Design the worm of a small hand winch that lifts an antenna carriage. Lengths count rearward from the front bush's flange face.

- Wheel: acetal, 30 teeth, module 3, 20° flanks, 4.8° helix, 21 wide; its axis is 63.2 mm from the worm's, and its middle at 30 mm.
- Bushes: plastic, bore 20, 15 long with 1.5 mm flanges of 30 diameter. The rear one's flange face is at 81.5 mm. Allow 1 mm of end play.
- Crank: hub with a 20 mm bore from 106 to 126 mm, driven by a 6 mm cross screw at 116 mm.
- It is fitted from the rear through a 44 mm bore, past the wheel.
- 4.3 N m of torque; 540 N of thrust, toward the front.
- The load must not turn the crank back. Clockwise raises.
- Runs dry; no metal. 20 a year.

A load that must not run back asks for a small lead angle. One start at module 3 on a 36 mm pitch diameter gives asin(3 / 36) = 4.8°, which locks from a friction of tan 4.8° = 0.084. The thread is right-handed, 42 mm over its crests, and so passes the 44 mm bore.

I turn it from PA6 bar, because polyamide runs dry on an acetal wheel better than acetal on itself. Thread and shaft are one piece, threaded in one chucking.

The thread is 48 mm long, centred on the wheel. Necks of 28 mm on both sides form the shoulders that meet the flanges, and the front one takes the thrust. PA6 swells in damp air, so the journals are 19.8 mm in their 20 mm bushes.

The rear journal runs on through the crank's hub and has a 6.1 mm cross hole 10 mm from its end. There 4.3 N m gives a shear of about 4 MPa in the section that the hole leaves.

The model, in build123d:

```python
"""Worm. Along z from its front end, whose shoulder takes the thrust; the crank's screw goes through its rear end."""

import math
from build123d import *

FIT = 0.2  # play of the journals in their bushes
LEAD = 0.5  # lead-in chamfer
Y = Vector(0, 1, 0)
DOWEL_HOLE = 6.1
MODULE = 3
FLANK = 20
WORM_D = 36
WORM_L = 48
WORM_NECK = 28
WORM_NOSE = 6
WORM_SLOPE = math.asin(MODULE / WORM_D)
WORM_LEAD = math.pi * MODULE / math.cos(WORM_SLOPE)
PLAIN_BORE = 20
PLAIN_L = 15
PLAIN_T = 1.5
JOURNAL_D, JOURNAL_L, WINCH_PLAY = PLAIN_BORE - FIT, 16, 1  # side and end play leave the polyamide room to swell
CASE_HALF = 56
WORM_CAP_T = 12
WORM_TAIL = CASE_HALF + WORM_CAP_T - PLAIN_L - PLAIN_T - WINCH_PLAY - WORM_L / 2
WORM_MIDDLE = JOURNAL_L + WORM_NOSE + WORM_L / 2  # from its front end
CRANK_T = 20
CRANK_GAP = 8


def facing(at, way, x=None):
    """A place whose z axis looks along way: out of a hole, or toward a screw's head."""
    return Location(Plane(origin=at, x_dir=x, z_dir=way))


def stepped(steps, lead, sign):
    """The line (r, z) of turned steps (diameter, length), with a chamfer at each end; sign is 1 for a bore, -1 outside."""
    line, z = [], 0
    for d, length in steps:
        line += [(d / 2, z), (d / 2, z + length)]
        z += length
    (r0, _), (r1, _) = line[0], line[-1]
    return [(r0 + sign * lead[0], 0), (r0, lead[0]), *line[1:-1], (r1, z - lead[1]), (r1 + sign * lead[1], z)]


def outside(*steps, lead=(LEAD, LEAD)):
    return stepped(steps, lead, -1)


def turned_section(outer, inner=None):
    """Half the section of a turned piece whose axis is z."""
    with BuildSketch(Plane.XZ) as section:
        Polygon(*outer, *(inner or [(0, 0), (0, outer[-1][1])])[::-1], align=None)
    return section.sketch


WORM = outside((JOURNAL_D, JOURNAL_L), (WORM_NECK, WORM_NOSE), (WORM_D + 2 * MODULE, WORM_L), (WORM_NECK, WORM_TAIL),
               (JOURNAL_D, WINCH_PLAY + PLAIN_T + PLAIN_L + CRANK_GAP + CRANK_T)), None


def worm_groove(depth):
    """Width of the worm's groove, so far under the pitch line."""
    return WORM_LEAD / 2 - 2 * depth * math.tan(math.radians(FLANK))


flank = [(WORM_D / 2 - depth, worm_groove(depth) / 2) for depth in (1.2 * MODULE, -1.1 * MODULE)]
turns = math.ceil(WORM_L / WORM_LEAD / 2)
with BuildPart() as groove:
    with BuildLine() as path:
        Helix(WORM_LEAD, WORM_LEAD, WORM_D / 2)
    with BuildSketch(Plane.XZ):
        Polygon(*[(r, -z) for r, z in flank], *flank[::-1], align=None)
    sweep(path=path.line, is_frenet=True)
with BuildPart() as worm:
    revolve(turned_section(*WORM), Axis.Z)
    for k in range(-turns, turns):
        with Locations((0, 0, WORM_MIDDLE + k * WORM_LEAD)):
            add(groove.part, mode=Mode.SUBTRACT)
    with Locations(facing((0, 0, WORM[0][-1][1] - CRANK_T / 2), Y)):
        Hole(DOWEL_HOLE / 2)

result = worm.part
```
